Design a lunch box lid, including whatever holds it shut. Heights z are from the table; r is measured outward from corner centres at x ±79, y ±44 mm. The body's rim tops out at z 70.7, r 14.25 to 16.2; its mouth is r 14.0 at z 62. Outside it a ledge at z 61 reaches r 21, or r 19.2 over the middle 78 mm of each long side. Elsewhere a bead hangs under its edge, bottom z 58.4, inner face r 20.1. A removable silicone tube, 3.5 mm across, sits over the rim, squeezed 1 mm, pushing back with 50 N in all. Tub rims inside stand at z 59.5. Expect 50 N from above, -20 to 100 °C and 2,000 openings. Catches close with 10 to 30 N and open with 5 to 20 N. Closed envelope: 230 x 150 x 85 mm. Quantity: 200,000 yearly.

Four flaps on film hinges hold the lid, so lid and catches are one PP injection moulding. The webs are 0.35 mm thick and 1.5 mm long; slots split each hinge in two, and round notches at the hinge ends stop tears.

Each flap has two hooks with 0.38 mm barbs that click behind the bead. On the long flaps they start 43 mm from the middle, clear of the bead's gap. The flap's edge has a 2.2 to 1 lever over them.

Two skirts form a groove 3.3 mm wide, which grips the 3.5 mm tube. Its roof at z 73.2 gives the 1 mm squeeze. The inner skirt, 2 mm thick at its root, centres the lid with about 0.6 mm of play and has a gap at each end for a fingernail under the tube.

Eight stops reach down to the ledge. Without them a load could push the barbs below the bead and free the flaps.

The model, in build123d:

```python
"""Lid."""

from math import pi, radians, tan
from build123d import *

CORNER_X, CORNER_Y = 79, 44
HEIGHT = 75
WALL = 1.5
ROUND, SMALL_ROUND = 0.8, 0.4
LAP = 0.1  # where one feature runs into or past another
DIMPLE_D, DIMPLE_FLAT, DIMPLE_H = 6, 4, 0.5  # well round the lid's gate
DRAFT = 1.5
FOOT_R = 13.9
LEDGE_R, LEDGE_Z = 21, 61
BEAD_R, BEAD_Z = 20.1, 58.4  # catch bead under the ledge's edge
PANEL_R, PANEL_Z = 10.5, 72
RIM_R, CROWN_R, CROWN_W = 19.1, 13.5, 2
SKIRT_W, SKIRT_Z, SKIRT_DRAFT = 1.2, 65, 0.75
PLUG_W, PLUG_Z = 2, 62  # the inner skirt, thick enough to shrink with the crown and keep the groove flat, and its lower edge
GROOVE_R, GROOVE_W, GROOVE_Z = 13.6, 3.3, 73.2
STOP_L = 6  # stops under the outer skirt
PRY_W, PRY_H, PRY_SLOPE = 18, 7, 70  # gap in the inner skirt at each end, for a fingernail under the gasket
NOTCH_D = 1.4  # tear stop at each end of a hinge
GASKET_R = GROOVE_R + GROOVE_W / 2
WEB_T, WEB_L, WEB_Z = 0.35, 1.5, 71.3  # thickness, land and height
WEB_BLEND = 0.5  # radius into the rim
WEB_R, EAVE_Z, FLANK_Z = RIM_R + WEB_BLEND, WEB_Z - WEB_T / 2, WEB_Z + WEB_T / 2 + WEB_BLEND
BEND_R = WEB_L / (pi / 2)
HINGE_R, HINGE_Z = WEB_R + BEND_R, WEB_Z - BEND_R
SWING = 100
TIP_Z, SLOT_Z, SLOT_CORNER = 43.5, 63.5, 4.5
FLAP_OUTSIDE = [(HINGE_R + WEB_T / 2, HINGE_Z), (21.1, 69.5), (22.3, 67.5), (23.4, 62), (23.4, 56), (23, 50), (23.5, TIP_Z)]
FLAP_INSIDE = [(HINGE_R - WEB_T / 2, HINGE_Z), (20.1, 67.5), (20.6, 63.5), (21.15, 60), (20.6, 55), (20.6, 50), (22, TIP_Z)]
LONG_FLAP = dict(width=155, bow=13, corner=13, slot=35, hook=25, hook_pitch=111)
SHORT_FLAP = dict(width=87, bow=15, corner=14, slot=16, hook=15, hook_pitch=51)
SIDES = {"front flap": (-90, CORNER_Y, LONG_FLAP), "right flap": (0, CORNER_X, SHORT_FLAP),
         "back flap": (90, CORNER_Y, LONG_FLAP), "left flap": (180, CORNER_X, SHORT_FLAP)}
HOOK_R, HOOK_ROOT_R, BARB, HOOK_ROUND = 18.1, 22, 0.4, 0.3
HOOK = [(HOOK_ROOT_R, 0), (20.3, 0), (19.6, BARB), (18.7, 0.15), (HOOK_R, -0.6), (HOOK_R, -1.6), (HOOK_ROOT_R, -2.3)]


def outline(r):
    """The box's plan at r from the corner centres."""
    return RectangleRounded(2 * (CORNER_X + r), 2 * (CORNER_Y + r), r)


def ring(section):
    """A section drawn as (r, z), swept all round the box."""
    with BuildPart() as swept:
        with BuildSketch() as plan:
            outline(FOOT_R)
        sweep(Plane.XZ * Pos(CORNER_X, 0) * section, plan.wire())
    return swept.part


def side_of(angle, reach):
    """The middle of one side of the box, with x as r."""
    return Rot(Z=angle) * Pos(reach, 0)


def dimple(z, way, d=DIMPLE_D, depth=DIMPLE_H):
    """A gate's well, sunk from z up (1) or down (-1)."""
    return Solid.make_cone(d / 2, DIMPLE_FLAT / 2, depth, Plane((0, 0, z), z_dir=(0, 0, way)))


def flap(width, bow, corner, slot, hook, hook_pitch):
    """A latched flap with its slot and two hooks."""
    with BuildPart() as leaf:
        with BuildSketch(Plane.XZ):
            with BuildLine():
                outside, inside = Spline(FLAP_OUTSIDE), Spline(FLAP_INSIDE)
                Line(outside @ 0, inside @ 0)
                Line(outside @ 1, inside @ 1)
            make_face()
        extrude(amount=width, both=True)
        with BuildSketch(Plane.YZ) as face:
            with BuildLine():
                edge = SagittaArc((-width / 2, TIP_Z + bow), (width / 2, TIP_Z + bow), LAP - bow)
                Polyline(edge @ 0, (-width / 2, HEIGHT), (width / 2, HEIGHT), edge @ 1)
            make_face()
            fillet(face.vertices().group_by(Axis.Y)[0], corner)
        extrude(amount=2 * LEDGE_R, mode=Mode.INTERSECT)
        with BuildSketch(Pos(HOOK_ROOT_R, 0, SLOT_Z) * Rot(Y=SWING - 90 + DRAFT) * Plane.YZ.location):  # drafted as the flap lies in the mould
            RectangleRounded(slot, HEIGHT - SLOT_Z, SLOT_CORNER, align=(Align.CENTER, Align.MIN))
        extrude(amount=LEDGE_R, both=True, mode=Mode.SUBTRACT)
        with BuildSketch(*[Plane.XZ.offset(way * hook_pitch / 2) for way in (-1, 1)]) as hooks:
            with Locations((0, BEAD_Z)):
                Polygon(*HOOK, align=None)
            fillet(hooks.vertices().filter_by(lambda v: v.X < BEAD_R), HOOK_ROUND)
        extrude(amount=hook / 2, both=True)
    return leaf.part


def film_hinge(width, slot, latched):
    """The web on each side of a flap's slot: bent a quarter turn, or flat as moulded, and blended into the rim."""
    length = (width - slot) / 2
    with BuildPart() as web:
        with BuildSketch(*[Plane.XZ.offset(way * (slot + length) / 2) for way in (-1, 1)]):
            if latched:
                with Locations((WEB_R, HINGE_Z)):
                    Circle(BEND_R + WEB_T / 2)
                    Circle(BEND_R - WEB_T / 2, mode=Mode.SUBTRACT)
                    Rectangle(WEB_L, WEB_L, align=Align.MIN, mode=Mode.INTERSECT)
            else:
                with Locations((WEB_R, EAVE_Z)):
                    Rectangle(WEB_L + LAP, WEB_T, align=Align.MIN)
            with Locations((WEB_R, FLANK_Z)):
                Rectangle(WEB_BLEND + LAP, FLANK_Z - EAVE_Z, align=Align.MAX)
                Circle(WEB_BLEND, mode=Mode.SUBTRACT)
        extrude(amount=length / 2, both=True)
    return web.part


UNFOLD = Pos(WEB_R + WEB_L, 0, WEB_Z) * Rot(Y=-SWING) * Pos(-HINGE_R, 0, -HINGE_Z)


def skirt(r, width, z):
    """Both faces of a skirt at z, as (r, z); r and width hold at the groove's roof."""
    lean = (GROOVE_Z - z) * tan(radians(SKIRT_DRAFT))
    return (r + lean, z), (r + width - lean, z)


def lid_stops(hook, hook_pitch):
    """Beside each hook the outer skirt comes down to the ledge, so that a load on the lid can't lower the barb past the bead."""
    with BuildPart() as stops:
        for z in (SKIRT_Z + ROUND, LEDGE_Z):
            (inside, _), (outside, _) = skirt(GROOVE_R + GROOVE_W, SKIRT_W, z)
            with BuildSketch(Plane.XY.offset(z)):  # its ends have the skirt's draft too
                with Locations((inside, (hook_pitch - hook - STOP_L) / 2)):
                    Rectangle(outside - inside, STOP_L + outside - inside, align=(Align.MIN, Align.CENTER))
        loft(ruled=True)
        mirror(about=Plane.XZ)
    return stops.part


latched = True

under, flat, outer = PANEL_Z - WALL, PANEL_R - WALL, GROOVE_R + GROOVE_W
with BuildSketch() as rim:  # panel's edge, inner skirt, gasket groove, outer skirt, eave and crown
    with BuildLine():
        skirts = Polyline((PANEL_R, PANEL_Z), (flat, PANEL_Z), (flat, under),
                          skirt(GROOVE_R - PLUG_W, PLUG_W, under)[0], *skirt(GROOVE_R - PLUG_W, PLUG_W, PLUG_Z),
                          (GROOVE_R, GROOVE_Z), (outer, GROOVE_Z),
                          *skirt(outer, SKIRT_W, SKIRT_Z), skirt(outer, SKIRT_W, EAVE_Z)[1],
                          (RIM_R, EAVE_Z), (RIM_R, FLANK_Z))
        crown = Line((CROWN_R, HEIGHT), (CROWN_R + CROWN_W, HEIGHT))
        TangentArc(crown @ 0, skirts @ 0, tangent=(-1, 0))
        TangentArc(crown @ 1, skirts @ 1, tangent=(1, 0))
    make_face()
    fillet(rim.vertices().filter_by(lambda v: v.X > flat and round(v.Y, 3) in (under, PANEL_Z)), ROUND)
    fillet(rim.vertices().filter_by(lambda v: round(v.Y, 3) in (PLUG_Z, SKIRT_Z, GROOVE_Z)), SMALL_ROUND)
with BuildPart() as lid:
    with BuildSketch(Plane.XY.offset(under)):
        outline(flat)
    extrude(amount=WALL)
    add([ring(rim.face()), dimple(under, -1)])
    add(dimple(PANEL_Z, -1), mode=Mode.SUBTRACT)
    with BuildSketch(Plane.YZ):
        with Locations((0, PLUG_Z)):
            Trapezoid(PRY_W, PRY_H, PRY_SLOPE, align=(Align.CENTER, Align.MIN))
    extrude(amount=CORNER_X + GASKET_R, both=True, mode=Mode.SUBTRACT)
    for angle, reach, sizes in SIDES.values():
        with Locations(side_of(angle, reach)):
            add([film_hinge(sizes["width"], sizes["slot"], latched), flap(**sizes) if latched else UNFOLD * flap(**sizes),
                 lid_stops(sizes["hook"], sizes["hook_pitch"])])
            with Locations(*[(RIM_R, way * (sizes["width"] / 2 + NOTCH_D / 2 + LAP), EAVE_Z) for way in (-1, 1)]):
                Cylinder(NOTCH_D / 2, 2 * (HEIGHT - EAVE_Z), mode=Mode.SUBTRACT)

result = lid.part
```
